This is the lower of two level plates that form a spraying drone's hub, 100 a year, wetted by spray. From its centre (+x right, +y rear), six arms at 60 degree steps from +x are each held by M3 screws at radii 154 and 202 mm, 24 mm either side of the arm's line; each pulls outward with up to 870 N, and its 39.8 mm wide foot swings down through the plate from radius 158 outward. Also to be held are: posts and legs by M4 at (±121, ±70), (±141, ±70) and (0, ±134); a wall by M3 at radius 90, at 90, 210 and 330 degrees; a live power board by M3 at (±31, ±21); lead clips by M4 at (±24, 178); antennas with 6 mm threads at (±145, 98); a 20 mm grommet at (71, 41); a 10 mm vent at the centre; and boom-stay anchors at (±210, −33), each on an M4 bolt and a peg 8 mm either side of that point, in line 12 degrees forward of outward.

The plate must take six outward pulls and insulate a live board. Phenolic laminate does both and costs far less than carbon; a router cuts outline and holes from 2.5 mm sheet.

Each tip has a notch 41 mm wide that ends at radius 155, which leaves 0.6 mm beside the swinging foot. At the outer screws, 19.4 mm of plate remains on each side of the notch, less a 3.2 mm hole. Two such strips make 81 mm². On the two arms along x, one strip belongs to an ear: it is 21.6 mm wide, but loses another 4.2 mm to the anchor's peg hole, which leaves 76 mm² for the pair. There 870 N gives 11 MPa, the most at any arm. Shared by four screws, the pull presses on each hole with 29 MPa.

The stay anchors lie beyond the plain hexagonal outline, so two ears reach out to x = 225 mm. Inside corners of the notches have a 4 mm radius, which suits the cutter and spares the laminate a sharp notch. M3 screws get 3.2 mm holes and M4 fixings 4.2 mm, close enough to place the arms and legs.

The part in build123d (millimetres):

```python
"""Bottom plate."""

import math
from build123d import *

ARM_Z = 415
ARM_ANGLES = range(0, 360, 60)
PLATE_T = 2.5
HUB_LOW = -30
FLOOR_Z = ARM_Z + HUB_LOW
BELLY_Z = FLOOR_Z - PLATE_T
PLATE_TIP, PLATE_HALF = 208, 29.5
BOTTOM_NOTCH = (155, 20.5)
LEG_Y, LEG_POST_X, MID_POST_Y = 70, (121, 141), 134
LEG_POSTS = [(s * x, t * LEG_Y) for s, t in ((1, -1), (1, 1), (-1, 1), (-1, -1)) for x in LEG_POST_X]
MID_POSTS = [(0, -MID_POST_Y), (0, MID_POST_Y)]
WALL_LUG_R = 90
WALL_LUG_ANGLES = (90, 210, 330)
BOARD_HOLES = [(x, y) for x in (-31, 31) for y in (-21, 21)]
MAIN_PADS = [(-11, 44), (11, 44)]
PUMP_GROMMET, HUB_VENT = (71, 41, 20), (0, 0, 10)  # x, y, hole
ANTENNAS = [(145, 98), (-145, 98)]
CLIP_Y = 178
CLIP_HOLE_X = 13
PIVOT_R = 163
CHEEK_T, CHEEK_IN = 6, 21
CHEEK_MID = CHEEK_IN + CHEEK_T / 2
CHEEK_SCREWS = (-9, 39)
SKID_X = 272
SKID_Z = 16
SPLAY = 20
BAR_Z = 186
BOOM_PIVOT_Y = -33
ANCHOR_TURN = 12
ANCHOR_HALF = 13
ANCHOR_BOLT_X = 8
UP = (Align.CENTER, Align.CENTER, Align.MIN)
Z = Vector(0, 0, 1)


def polar(r, angle):
    return r * math.cos(math.radians(angle)), r * math.sin(math.radians(angle))


def turn(point, angle):
    c, s = polar(1, angle)
    return (point[0] * c - point[1] * s, point[0] * s + point[1] * c, *point[2:])


def outline(corners, radius=0):
    """A face through corners (x, y) or (x, y, radius)."""
    if sum(a[0] * b[1] - a[1] * b[0] for a, b in zip(corners, [*corners[1:], corners[0]])) < 0:
        corners = corners[::-1]
    points, edges, ends = [Vector(*c[:2]) for c in corners], [], []
    for k, p in enumerate(points):
        r = corners[k][2] if len(corners[k]) > 2 else radius
        a, b = (points[k - 1] - p).normalized(), (points[(k + 1) % len(points)] - p).normalized()
        half = math.acos(a.dot(b)) / 2
        ends.append((p + a * (r / math.tan(half)), p + (a + b).normalized() * (r / math.sin(half) - r), p + b * (r / math.tan(half))))
    for k, (start, middle, end) in enumerate(ends):
        if (start - ends[k - 1][2]).length > 1e-6:
            edges.append(Edge.make_line(ends[k - 1][2], start))
        if (end - start).length > 1e-6:
            edges.append(Edge.make_three_point_arc(start, middle, end))
    return Face(Wire(edges))


def rod(at, way, d, length, mode=Mode.ADD):
    with Locations(Plane(at, z_dir=way)):
        Cylinder(d / 2, length, align=UP, mode=mode)


def hole(at, way, d, depth):
    rod(at, way, d, depth, Mode.SUBTRACT)


def leg_x(z):
    return SKID_X - (z - SKID_Z) * math.tan(math.radians(SPLAY))


BAR_X = leg_x(BAR_Z)
BOOM_PIVOTS = [(s * BAR_X, BOOM_PIVOT_Y) for s in (1, -1)]
ANCHORS = [Pos(*at, BELLY_Z) * Rot(0, 0, a) for at, a in zip(BOOM_PIVOTS, (-ANCHOR_TURN, 180 + ANCHOR_TURN))]
ANCHOR_BOLTS, ANCHOR_PEGS = ([tuple((anchor * Pos(s * ANCHOR_BOLT_X, 0, 0)).position)[:2] for anchor in ANCHORS] for s in (1, -1))
HINGE_HOLES = [turn((PIVOT_R + x, y), a) for a in ARM_ANGLES for x in CHEEK_SCREWS for y in (-CHEEK_MID, CHEEK_MID)]
WALL_HOLES = [polar(WALL_LUG_R, a) for a in WALL_LUG_ANGLES]
CLIP_HOLES = [(x + math.copysign(CLIP_HOLE_X, x), CLIP_Y) for x, _ in MAIN_PADS]


def plate_outline(notch, ears=False):
    """Six tips, each notched for its arm; the ears carry the boom stays."""
    (end, half), wide = notch, 9 - BOOM_PIVOT_Y
    corners = []
    for angle in ARM_ANGLES:
        tip = [(PLATE_TIP, -PLATE_HALF, 4), (PLATE_TIP, -half, 2), (end, -half, 4), (end, half, 4), (PLATE_TIP, half, 2), (PLATE_TIP, PLATE_HALF, 4)]
        ear = [(BAR_X + ANCHOR_HALF + 2, half, 3), (BAR_X + ANCHOR_HALF + 2, wide, 6), (PLATE_TIP - (wide - PLATE_HALF) * math.tan(math.radians(30)), wide, 4)]
        if ears and angle == 180:
            tip = tip[:4] + ear
        if ears and angle == 0:
            tip = [(x, -y, r) for x, y, r in reversed(ear)] + tip[2:]
        corners += [turn(c, angle) for c in tip]
    return outline(corners)


BOTTOM_HOLES = {3.2: HINGE_HOLES + WALL_HOLES + BOARD_HOLES, 4.2: LEG_POSTS + MID_POSTS + ANCHOR_BOLTS + ANCHOR_PEGS + CLIP_HOLES, 6.2: ANTENNAS}

with BuildPart() as p:
    extrude(plate_outline(BOTTOM_NOTCH, ears=True), PLATE_T, dir=Z)
    for d, places in BOTTOM_HOLES.items():
        with Locations(*places):
            Hole(d / 2)
    for x, y, d in (PUMP_GROMMET, HUB_VENT):
        hole((x, y, 0), Z, d, PLATE_T)

result = p.part
```
